Loose scale and dust must stay out of the switchgear bay of a beading machine. A foam strip round the door opening does this, and needs a seat.

- The opening is 393 x 479 mm, framed by steel tube 30 mm deep.
- The foam is 10 mm wide and 6 mm thick, self-adhesive, and should be squeezed by 2 mm.
- The shut door presses on it with the edges of its flanges. These are 2 mm thick, lie 20 mm behind the door's face, and run 2 mm inside the opening's edge.
- The door's lock cam turns 32 mm behind the door's face, and needs that space free.
- A switchgear plate of 356 x 410 mm goes in and out through the opening.
- 60 a year, without dedicated tools.

The seat is one flat frame, laser cut from 2 mm DC01 and welded into the opening. Four separate strips would leave four joints for dust to find; a single piece has none.

The frame is 391 x 477 mm outside. At 393 x 479 mm, just the size of the opening, it would not surely go in, as a welded tube frame can come out a millimetre small. The 1 mm gap all round is closed from behind, with stitch welds and seam sealant between them, or dust gets in there.

Its place follows from the foam. The flange edges are 20 mm behind the door's face, and foam squeezed from 6 to 4 mm puts the seat at 24 mm. The back of the frame is then at 26 mm, which leaves 6 mm for the lock cam.

The lip is 11 mm wide: 10 mm of foam with 1 mm to spare on the inner side. The foam lies flush with the lip's outer edge, 1 to 11 mm from the opening's edge. The flange lands 2 to 4 mm from the opening's edge, so it is on foam all round.

Inside the lip, 369 x 455 mm stay open. The switchgear plate passes with 13 mm to spare in width, so the lip could not grow much.

The model, in build123d:

```python
"""Seal frame. Origin in the middle of the opening, on the frame's back, 26 mm behind the door's face; +z points to the door, and the foam sticks on z = 2."""

from build123d import *

FOOT_T = 8
TUBE = 30
MULLION_W, MULLION_X = 40, 443
Z_DECK, DECK_T = 555, 8
SHEET = 2
SHEET_R = 2
Z_SILL, Z_FRAME = FOOT_T + TUBE, Z_DECK - DECK_T
Z_LINTEL = Z_FRAME - TUBE
BAY_H = Z_LINTEL - Z_SILL
LEFT_BAY = (TUBE, MULLION_X - MULLION_W / 2)
SEAL_LIP = 12


def span(bay):
    return bay[1] - bay[0]


inset = 1  # play, so that the frame goes into the welded opening; stitch welds and sealant close it
width = SEAL_LIP - inset  # the inner edge lies SEAL_LIP inside the opening
thickness = SHEET

with BuildPart() as part:
    with BuildSketch():
        Rectangle(span(LEFT_BAY) - 2 * inset, BAY_H - 2 * inset)
        RectangleRounded(span(LEFT_BAY) - 2 * (inset + width), BAY_H - 2 * (inset + width), SHEET_R, mode=Mode.SUBTRACT)
    extrude(amount=thickness)

result = part.part
```
